- The plate on which all three trays of a delivery robot stand, above an open sensor slit. It also keeps spills out of the base.
- Datum: centre of its four supports; x across, y rearward.
- Supports: 20 mm steel spacers with M8 threads, at x ±120, y ±200.
- Uprights on top, with M8 threads in their ends: x ±58, y −321.5 and x ±210.5, y 307. Together they bring down 1,230 N, half of it in front. The tray frames tie them to each other.
- Bracing feet: M5 at x ±104 and ±152, y −320.5.
- Edge trims below: M4 at x ±216, y −224, 6 and 236, and at x ±130, y 309.5.
- A cable sleeve, 32 across, ends just below the plate at x −192, y −155.
- A lidar, 56 across, ends 3.5 below the plate at x 0, y −275.
- Room: x ±227, y −337 to 320.5; front corners follow a 33 radius.
- 200 a year; low mass matters.

The uprights stand outside the supports, so this plate works in bending. The front pair is 121.5 ahead of its spacers: 615 × 121.5 = 75 N m. Across the spacer holes, 5 mm plate leaves about 1,810 mm³, an average of 41 MPa. Stress gathers near the spacers, so 6061-T6, with well over 200 MPa yield, leaves a useful reserve. The tied uprights share the bending; stiffness under load is still to be tested. Without these ties the plate would sag about 4 over the lidar, which is only 3.5 below, so the test must show that the fully loaded plate stays clear of it.

At 453 x 655.5 the plate weighs about 4 kg. Steel of the same thickness would weigh almost three times that.

It stays flat, and is laser-cut, tapped and powder coated. Spacers and uprights get 9 mm clearance holes. Trims and bracing feet screw into M4 and M5 threads in the plate, so they need no nuts in the slit.

The cable hole is 36 across. Its edge lies 2 outside the sleeve all round, so a spill drips past the sleeve and not into it.

The part in CadQuery (millimetres):

```python
"""Deck."""

import cadquery as cq

SIDES = (1, -1)  # left (+x), right (-x)
CLEAR = {3: 3.4, 4: 4.5, 5: 5.5, 6: 6.6, 8: 9}  # ISO 273 clearance holes
WIDTH, LENGTH, CORNER = 460, 680, 36
FRONT = -LENGTH / 2
COVER = 3
SEAM = 0.5
SPACER_X = 120
SPACER_Y = 200
LOOM_X = -192
LOOM_Y = -155
LOOM_D = 34
DECK_T, BAND_T = 5, 1.5
DECK_BAND_SCREWS = (-230, 0, 230)
COLUMN_DEEP = 30
COLUMN_BACK = FRONT + COLUMN_DEEP
SPINE = (40, 20)
SPINE_X = 58
SPINE_Y = COLUMN_BACK - BAND_T - SPINE[1] / 2
GUSSET_FOOT_X = (104, 152)
TRAY_W = 456
POST = (35, 30)
POST_FRONT = 292
POST_X, POST_Y, POST_REAR = (TRAY_W - POST[0]) / 2, POST_FRONT + POST[1] / 2, POST_FRONT + POST[1]

SPACERS = [(s * SPACER_X, e * SPACER_Y) for s in SIDES for e in SIDES]
DECK_BAND_Y = (COLUMN_BACK, POST_REAR)
DECK_BAND_HOLES = [(s * (WIDTH / 2 - 14), sum(DECK_BAND_Y) / 2 + y) for s in SIDES for y in DECK_BAND_SCREWS]
REAR_BAND_HOLES = [(s * 130, POST_REAR + BAND_T - 14) for s in SIDES]
UPRIGHT_FEET = [(s * x, y) for x, y in ((SPINE_X, SPINE_Y), (POST_X, POST_Y)) for s in SIDES]
GUSSET_FEET = [(s * x, SPINE_Y + 1) for s in SIDES for x in GUSSET_FOOT_X]

x = WIDTH / 2 - 2 * BAND_T - SEAM
front, rear = FRONT + COVER + 1.5, POST_REAR - 2

deck = (
    cq.Workplane("XY", origin=(0, front, 0))
    .box(2 * x, rear - front, DECK_T, centered=(True, False, False))
    .edges("|Z and <Y")
    .fillet(CORNER - 3)
    .edges("|Z and >Y")
    .fillet(3)
)
deck = (
    deck.faces(">Z")
    .workplane(origin=(0, 0, DECK_T))
    .pushPoints(SPACERS + UPRIGHT_FEET)
    .hole(CLEAR[8])
    .pushPoints(DECK_BAND_HOLES + REAR_BAND_HOLES)
    .hole(4)
    .pushPoints(GUSSET_FEET)
    .hole(5)
    .pushPoints([(LOOM_X, LOOM_Y)])
    .hole(LOOM_D + 2)  # its edge drips outside the loom's sleeve
)

result = deck
```
